Each motor of the drone sits on a small plate, carried by two saddles on a 25 mm arm tube, 46 mm apart. The plate leans 4° along the tube. This is the saddle under its higher end.

Datum: the tube's axis, at the saddle's middle. There the plate's underside is 23.6 mm away. The plate has 3.4 mm holes 12 mm to either side, for M3 × 8 screws through its 2 mm. On the tube's far side is a clamp half, 16 mm deep, with M3 × 25 screws 16 mm to either side.

The tube's wall has a 3.1 mm hole on the saddle's centreline, to set station and roll; the lower saddle's hole is 2.1 mm. Nobody must be able to swap the two. Thrust is 40 N per motor, torque 1 N m, with constant vibration.

I make the saddle a 6 mm thick, 40 mm wide block of 6061 with half the tube's bore in it. The two saddles of a motor share 40 N, so strength isn't the issue; keeping the rotor's angle is. The top is therefore milled at 4°, which seats the plate flat without wedges.

A 3 mm hole down the centre takes a pressed spring pin, whose end enters the tube's wall. It stops the saddle from creeping or rolling under vibration. The pin is too thick for the other saddle's 2.1 mm hole, so the two can't be swapped.

The clamp screws come from below into M3 threads 10 mm deep at ±16 mm. The plate's screws come from above into threads 7.5 mm deep at ±12 mm, for the 6 mm that reaches them. The block ends 0.5 mm short of the tube's axis, so that the clamp closes on the tube and not on itself.

The model, in CadQuery:

```python
"""High saddle."""

import cadquery as cq

PIN_D = 2
TUBE_D = 25
CLAMP_T = 6
CLAMP_W = 40
SADDLE_H = 22
CLAMP_SLIT, CLAMP_BOLT_Y, CLAMP_CORNER = 1, 16, 1
MOUNT_PITCH, MOTOR_TILT, PLATE_SCREW_Y = 46, 4, 12  # every rotor leans toward the middle
SADDLE_THREAD, PLATE_THREAD = 10, 7.5
SADDLE_PINS = {-1: PIN_D, 1: 3}  # they clock the low and the high saddle on the tube, and differ so that the two can't be swapped
MOTOR_SEAT = cq.Location((0, 0, SADDLE_H)) * cq.Location((0, 0, 0), (0, 1, 0), -MOTOR_TILT)


def clamp_section(height, faced=False):
    """Half a split clamp; a top that is faced afterwards keeps square corners."""
    return (
        cq.Sketch()
        .push([(0, (height + CLAMP_SLIT / 2) / 2)])
        .rect(CLAMP_W, height - CLAMP_SLIT / 2)
        .reset()
        .vertices("<Y" if faced else None)
        .fillet(CLAMP_CORNER)
        .reset()
        .circle(TUBE_D / 2, mode="s")
    )


def saddle_seat(side):
    """The motor plate's underside, seen from the high (1) or the low (-1) saddle."""
    return cq.Location((-side * MOUNT_PITCH / 2, 0, 0)) * MOTOR_SEAT * cq.Location((side * MOUNT_PITCH / 2, 0, 0))


side = 1

seat = cq.Workplane(cq.Plane(saddle_seat(side)))
bolts = cq.Workplane("XY", origin=(0, 0, CLAMP_SLIT / 2)).pushPoints([(0, -CLAMP_BOLT_Y), (0, CLAMP_BOLT_Y)])
screws = seat.pushPoints([(0, -PLATE_SCREW_Y), (0, PLATE_SCREW_Y)])

saddle = (
    cq.Workplane("YZ")
    .placeSketch(clamp_section(SADDLE_H + 3, faced=True))
    .extrude(CLAMP_T / 2, both=True)
    .cut(seat.box(2 * CLAMP_W, 2 * CLAMP_W, SADDLE_H, centered=(True, True, False)))
    .cut(bolts.circle(1.25).extrude(SADDLE_H + 3))
    .cut(bolts.circle(1.5).extrude(SADDLE_THREAD))
    .cut(screws.circle(1.25).extrude(-(PLATE_THREAD + 1.5)))
    .cut(screws.circle(1.5).extrude(-PLATE_THREAD))
    .cut(cq.Workplane("XY").circle(SADDLE_PINS[side] / 2).extrude(2 * SADDLE_H))
)

result = saddle
```
